Design an end cap for an air accumulator; each tank has two alike, so 600 a year.

Its tube is aluminium 6061, 45 mm outside and 42 mm bore, and must be closed leak-tight for good. Measure from the tube's end face. A sheet metal ear stands 12 mm out, 14 mm wide, and rises from below to 7 mm past the tube's axis. The cap is held to it on that axis by an M4 screw that reaches 6 mm past the ear's inner face.

The cap also needs two M5 air ports, opposite each other. Their fittings have 3.5 mm of thread and a 7 mm hexagon, and the elbows stand 9 mm off their seat. On one cap a port is at the very bottom, behind the ear, to drain water. Relief is at 200 kPa and proof at 300 kPa.

The cap closes the tube, carries it and takes the air fittings. It is turned from 6061 bar in one chucking, so plug and hub run true, and then welded to the tube all round.

A 41.7 mm plug, 2 mm long, centres it in the 42 mm bore, and a 2 mm flange matches the tube's 45 mm outside for the weld. Together they give the ports 4 mm of metal, enough for the fittings' 3.5 mm of thread.

A 12 mm hub stands 10 mm off the flange and meets the ear. The bottom fitting is 9 mm tall, so it clears the ear by 1 mm. The hub's M4 thread is 7.2 mm deep for 6 mm of screw, and its hole ends blind, so it can't leak.

The ports sit 16 mm from the axis. That leaves the hexagons about 6 mm from the hub and puts the lower port close to the tube's floor for draining. They are tapped in a jig.

The model, in OpenSCAD:

```openscad
// Tank cap.

$fn = 96;

TANK_D = 45;
TANK_WALL = 1.5;
TANK_CAP = 2;
TANK_PLUG = 2;
TANK_BOSS = 10;
TANK_PORT_R = 16;
PITCH = 0.7;  // M4
eps = 0.01;

TANK_PORTS = [[0, -TANK_PORT_R], [0, TANK_PORT_R]];
TANK_PLUG_D = TANK_D - 2 * TANK_WALL - 0.3;
TANK_BOSS_D = 12;
TANK_HOLE = [7.2, 8.4];  // depth of thread, depth of tap drill

plug = TANK_PLUG_D / 2;
hub = TANK_BOSS_D / 2;
top = TANK_CAP + TANK_BOSS;

module bore(d, z0, z1, at = [[0, 0]]) {
    for (p = at)
        translate([p[0], p[1], z0])
            cylinder(d = d, h = z1 - z0);
}

// Tapped hole from z down.
module tapped(z, d, thread, depth) {
    bore(d, z - thread, z + eps);
    bore(d - PITCH, z - depth, z + eps);
}

// Revolves a half section of [radius, height] about z.
module spin(points) {
    rotate_extrude()
        polygon(points);
}

difference() {
    spin([
        [0, -TANK_PLUG], [plug - 0.4, -TANK_PLUG], [plug, 0.4 - TANK_PLUG], [plug, 0],
        [TANK_D / 2, 0], [TANK_D / 2, TANK_CAP],
        [hub, TANK_CAP], [hub, top - 0.4], [hub - 0.4, top], [0, top]
    ]);
    tapped(top, 4, TANK_HOLE[0], TANK_HOLE[1]);
    bore(5, -TANK_PLUG - eps, TANK_CAP + eps, TANK_PORTS);
}
```
